Job: a coloured panel for the outside of a toy's dummy track pod. There are two pods a toy, mirrored about their long axis, and one panel should suit both: 400,000 a year.

Datum: front hub's centre, on the pod's web; x rearward, z outward. The recess is the taut outline round circles of radius 10.8 at x 0 and 8.4 at x 45.5, 2.2 mm deep. Through it rise two hubs, radius 7.4 and 5, at those centres, and a 3.2 mm wide bar from each, ending at x 13 and x 36.3.

The web is 1.2 thick. At the pod's two ends it has a slot against each hub's rim, 4.9 mm long and 1.6 wide. Below each slot a ledge, flush with the hub's rim, runs down to z -6.4.

The panel must go on without tools and resist small fingers. Indoors.

With slots and ledges at both ends, the panel can snap in. I mould it in ABS, 1.5 mm thick and 0.1 mm inside the recess. Its openings clear hubs and bars by 0.1 mm. It is symmetrical about the long axis, so one tool serves both pods.

A hook at each end goes down the slot and catches under the ledge, 6.5 mm below the panel's back. The hook is 4.4 mm wide, 0.95 thick, with a 0.4 mm barb. Springing past takes 1.5 x 0.95 x 0.45 / 6.5² = 1.5% strain for a flat strip, and somewhat more here because the hook is curved round the hub. ABS stands that for a single assembly.

The barbs point inward, under the hubs' openings, so the cavity reaches them through those openings and no slide is needed. The face has a shallow groove round two fields of dimples, 0.4 mm deep, which give the plain surface some relief.

The part in FreeCAD (millimetres):

```python
"""Pod panel."""

import math

import FreeCAD as App
import Part
from FreeCAD import Vector

SIDES = (1, -1)
WALL = 1.2
DRAFT = 0.7
GAP = 0.1
SLOPE = 3
POD_HUBS = [(0, 12.2, 7.4, 4, 13), (45.5, 9.8, 5, 2.6, 36.3)]  # place, band radius, hub radius, dish radius, end of its bar
PANEL_T = 1.5
PANEL_INSET = 1.5
BAR_W = 3.2
HOOK_W, HOOK_T, HOOK_BARB, HOOK_NOSE, HOOK_DRAFT = 4.4, 0.95, 0.4, 1.4, 0.55
LEDGE_H = 5.2  # the panel's hooks reach over ledges, so that they bend by 0.45 on a length of 6.5, a strain under 2.5%
HOOK_CATCH = WALL + LEDGE_H + GAP
PANEL_FIELD, FIELD_GROOVE = [(8.6, 11.2), (18.2, 3.2), (31.6, 2.8), (37, 9.6)], (0.8, 0.3)
DIMPLE_ROWS, DIMPLE_PITCH, DIMPLE_R, DIMPLE_DEPTH = [(18, 7.9, 4), (20, 5, 3)], 4.1, 1.7, 0.4
Z = Vector(0, 0, 1)


def tan(angle):
    return math.tan(math.radians(angle))


def step(start, length, angle):
    return (start[0] + length * math.cos(math.radians(angle)), start[1] + length * math.sin(math.radians(angle)))


def face_of(points):
    return Part.Face(Part.makePolygon(points + points[:1]))


def belt(circles, inset=0, z=0):
    """The taut outline round circles (x, y, radius), listed anticlockwise."""
    circles = [(x, y, r - inset) for x, y, r in circles]
    pairs = list(zip(circles, circles[1:] + circles[:1]))
    normals = [math.degrees(math.atan2(b[1] - a[1], b[0] - a[0]) - math.acos((a[2] - b[2]) / math.dist(a[:2], b[:2]))) for a, b in pairs]
    edges = []
    for (a, b), before, after in zip(pairs, normals[-1:] + normals, normals):
        arc = [Vector(*step(a, a[2], before + (after - before) % 360 * part), z) for part in (0, 0.5, 1)]
        edges += [Part.Arc(*arc).toShape(), Part.makeLine(arc[2], Vector(*step(b, b[2], after), z))]
    return Part.Wire(edges)


def belted(circles, z0, z1, inset=0, draft=DRAFT):
    return Part.makeLoft([belt(circles, inset, z0), belt(circles, inset + abs(z1 - z0) * tan(draft), z1)], True, True)


POD_BAND = [(at, 0, r) for at, r, *_ in POD_HUBS]


def hub_outlines(grow=0):
    faces = []
    for at, _, r, _, end in POD_HUBS:
        faces.append(Part.Face(Part.Wire(Part.Circle(Vector(at, 0, 0), Z, r + grow).toShape())))
        bar_end = end - math.copysign(BAR_W / 2, end - at)
        faces.append(Part.Face(belt([(at, 0, BAR_W / 2), (bar_end, 0, BAR_W / 2)], -grow)))
    return faces


def stroke(points, width):
    """The outline of a band along a line of points, with mitred corners."""
    headings = [math.degrees(math.atan2(b[1] - a[1], b[0] - a[0])) for a, b in zip(points, points[1:])]
    left, right = [], []
    for point, before, after in zip(points, headings[:1] + headings, headings + headings[-1:]):
        reach = width / 2 / math.cos(math.radians((after - before) / 2))
        normal = (before + after) / 2 + 90
        left.append(step(point, reach, normal))
        right.append(step(point, -reach, normal))
    return left + right[::-1]


def round_hubs(section, width):
    """A section, given outward from a hub's rim and by its height, swept a short way round each hub at the pod's ends."""
    shapes = []
    for (at, _, r, _, _), end in zip(POD_HUBS, (180, 0)):
        arc = math.degrees(width / (r + 1))
        shape = face_of([Vector(r + x, 0, z) for x, z in section]).revolve(Vector(0, 0, 0), Z, arc)
        shapes.append(shape.rotated(Vector(0, 0, 0), Z, end - arc / 2).translated(Vector(at, 0, 0)))
    return shapes


panel = belted(POD_BAND, 0, PANEL_T, PANEL_INSET)
panel = panel.cut([face.extrude(Vector(0, 0, PANEL_T)) for face in hub_outlines(GAP)])

border = stroke(PANEL_FIELD, FIELD_GROOVE[0])
grooves = [face_of([Vector(x, s * y, PANEL_T) for x, y in border]).extrude(Vector(0, 0, -FIELD_GROOVE[1])) for s in SIDES]
panel = panel.cut(grooves)

dimples = [Vector(x + k * DIMPLE_PITCH, s * (y - k * DIMPLE_PITCH * tan(SLOPE)), PANEL_T + DIMPLE_R - DIMPLE_DEPTH) for x, y, count in DIMPLE_ROWS for k in range(count) for s in SIDES]
panel = panel.cut([Part.makeSphere(DIMPLE_R, place, Vector(0, 1, 0)) for place in dimples])

# A hook at each end springs over its ledge inside the pod
back, catch, tip = GAP + HOOK_T, -HOOK_CATCH, -HOOK_CATCH - HOOK_NOSE
nose = [(back - GAP, tip), (2 * GAP, tip), (-HOOK_BARB, catch - 0.3), (-HOOK_BARB, catch)]
hooks = round_hubs([(GAP, 0), (back, 0), *nose, (GAP - HOOK_CATCH * tan(HOOK_DRAFT), catch)], HOOK_W)

result = panel.fuse(hooks).removeSplitter()
Part.show(result)
```
